3,000 clockwise propellers a year (seen from above) are needed for a small guarded aircraft rotor that must give 2.1 N for no more than 19 mN m. From the motor's seat an M5 shaft stands up 12.2 mm, and a lock nut 5 mm high clamps the hub; the guard around it is 105.6 mm inside, and the arm under the blades reaches 0.5 mm above the seat. The motor turns up to 27,750 rpm unloaded, so the blades' pull at the root governs strength, and the rotor also tilts in flight, which bends the blades.

At 27,750 rpm each blade would pull outward with something like 200 N, an estimate to be tested, so stiffness and strength for little mass decide the material: nylon with 30% glass, moulded in one piece.

Two blades span 101.6 mm and leave 2 mm to the guard. Their angle falls from 26 degrees at 10 mm radius to 13 at the tip, because the air meets the faster outer stations at a flatter angle. The chord is widest, 14.8 mm, at 30 mm radius.

The root starts inside the hub as a 6 x 4 mm bar, with its middle 3.9 mm above the seat. The blade's pull runs about 0.9 mm higher, so it also bends the bar: 200 N x 0.9 mm = 180 N mm, on a section modulus of 6 x 4² / 6 = 16 mm³, gives 11 MPa on top of the 200 / 24 = 8 MPa of plain pull. Together that is about a fifth of the 100 MPa that this nylon bears when damp. Outside the hub, at 10 mm radius, the blade is only 1.8 mm thick and bears more: 200 N on about 13.7 mm² is 15 MPa, and the pull runs about 0.3 mm above the middle of that section, which adds 60 N mm / 2.8 mm³ = 21 MPa. These 36 MPa are a little over a third of what the nylon bears. Further out the blade thins to 1 mm. No edge is thinner than 0.8 mm, or the glass-filled melt would not fill it.

The hub is 10 mm across and 6 high. With the 5 mm nut that makes 11 of the shaft's 12.2 mm. The bore is 5.1 mm, chamfered below. The mould's parting twists with the blades.

The model, in CadQuery:

```python
"""Propeller CW."""

import math
import cadquery as cq

BLADE = [(3.2, 6, 0, 4, 3.9), (10, 9.6, 26, 1.8, 4.1), (18, 13, 23, 1.5, 4.8), (30, 14.8, 19, 1.25, 4.7), (41, 13.9, 15, 1.1, 4.6), (50.5, 11.2, 13, 1, 4.5)]
HUB_D = 10
HUB_H = 6
PROP_BORE = 5.1
EDGE_LAND = 0.8  # the thinnest edge that glass-filled nylon fills


def blade_plane(radius, angle, height):
    """A station's plane; its x runs along the chord to the leading edge."""
    a = math.radians(angle)
    return cq.Plane(origin=(radius, 0, height), xDir=(0, math.cos(a), math.sin(a)), normal=(1, 0, 0))


hand = -1

stations = []
for radius, chord, angle, thick, height in BLADE:
    edge = thick if radius < HUB_D / 2 else EDGE_LAND
    land_x = math.sin(math.radians(angle)) * edge / 2
    land_y = math.cos(math.radians(angle)) * edge / 2
    nose, trail, half, camber = chord / 2, -chord / 2, edge / 2, thick - edge
    station = (
        cq.Workplane(blade_plane(radius, angle, height))
        .moveTo(nose + land_x, land_y)
        .bezier(
            [(0.3 * chord, half + 1.45 * camber), (-0.1 * chord, half + 1.1 * camber), (trail + land_x, land_y)],
            includeCurrent=True,
        )
        .lineTo(trail - land_x, -land_y)
        .bezier(
            [(-0.1 * chord, -half), (0.3 * chord, -half - 0.05), (nose - land_x, -land_y)],
            includeCurrent=True,
        )
        .threePointArc((nose + 0.6 * half, 0), (nose + land_x, land_y))
        .close()
    )
    stations.append(station.val())
blade = cq.Workplane(obj=cq.Solid.makeLoft(stations))

hub_r = (HUB_D - 0.1) / 2
bore_r = PROP_BORE / 2
propeller = (
    cq.Workplane("XZ")
    .polyline([
        (bore_r + 0.3, 0),
        (hub_r, 0),
        (hub_r + HUB_H / 2 * math.tan(math.radians(1)), HUB_H / 2),
        (hub_r, HUB_H),
        (bore_r, HUB_H),
        (bore_r, 0.3),
    ])
    .close()
    .revolve(360, (0, 0), (0, 1))
    .union(blade)
    .union(blade.rotate((0, 0, 0), (0, 0, 1), 180))
)
if hand < 0:
    propeller = propeller.mirror("XZ")

result = propeller
```
